Two people carry an inspection crawler by one hand-hold on each side, in work gloves, and each hold must take a 400 N upward pull. It stands on two flat pads that reach from 22 to 42 mm on either side of the middle, with 5.5 mm holes running up through them at ±27 mm. Wheels 100 mm across turn in the same plane, with their axles 101 mm to either side and 30 mm below the pads, and must stay clear. It gets wet and knocked; 80 a year.

The pads are close together and a gloved hand is wide, so the grip has to spread out above its feet. Its sides curve out from the feet in 28 mm arcs to 140 mm overall, which leaves 106 mm inside at the widest place and 37 mm between feet and bar. The arcs pass the wheels by about 4 mm.

Such a loop would need a costly mould or several joined pieces. At 80 a year I print it in PA12, which is also mild to the hand.

The bar is 17 mm round. If the whole 400 N pulled at the middle and the feet gave no stiffness, bending would be 200 N × 36 mm = 7.2 N m, or 15 MPa.

The feet are blocks of 24 × 20 mm, 13 high. Each has a 6 mm hole for a melted-in M5 insert, so screws come from below through the pads and no head meets the hand.

The model, in CadQuery:

```python
"""Handle. It is drawn lying down: y is the height above the pads, and x runs from the middle toward the wheels."""

import math
import cadquery as cq

HANDLE_D = 17
HANDLE_SPAN = 123
HANDLE_RISE = 58.5
HANDLE_SCREW_X = 27

r = 28
x, middle = HANDLE_SPAN / 2 - r, HANDLE_RISE - r
start = math.radians(-85)
end_x, end_y = x + r * math.cos(start), middle + r * math.sin(start)

path = (
    cq.Workplane("XY")
    .moveTo(end_x, end_y)
    .threePointArc((x + r, middle), (x, HANDLE_RISE))
    .lineTo(-x, HANDLE_RISE)
    .threePointArc((-x - r, middle), (-end_x, end_y))
)
section = cq.Plane(
    origin=(end_x, end_y, 0),
    xDir=(0, 0, 1),
    normal=(-math.sin(start), math.cos(start), 0),
)
grip = cq.Workplane(section).circle(HANDLE_D / 2).sweep(path)

# feet
feet = (
    cq.Workplane("XZ")
    .rarray(2 * HANDLE_SCREW_X + 10, 1, 2, 1)
    .rect(24, HANDLE_D + 3)
    .extrude(-13)
    .edges("|Y")
    .fillet(5)
)
below = cq.Workplane("XZ").rect(2 * HANDLE_SPAN, 4 * HANDLE_D).extrude(2 * HANDLE_D)
holes = (
    cq.Workplane("XZ")
    .pushPoints([(s * HANDLE_SCREW_X, 0) for s in (-1, 1)])
    .circle(6 / 2)
    .extrude(-11)
)

result = grip.union(feet).cut(below).cut(holes)
```
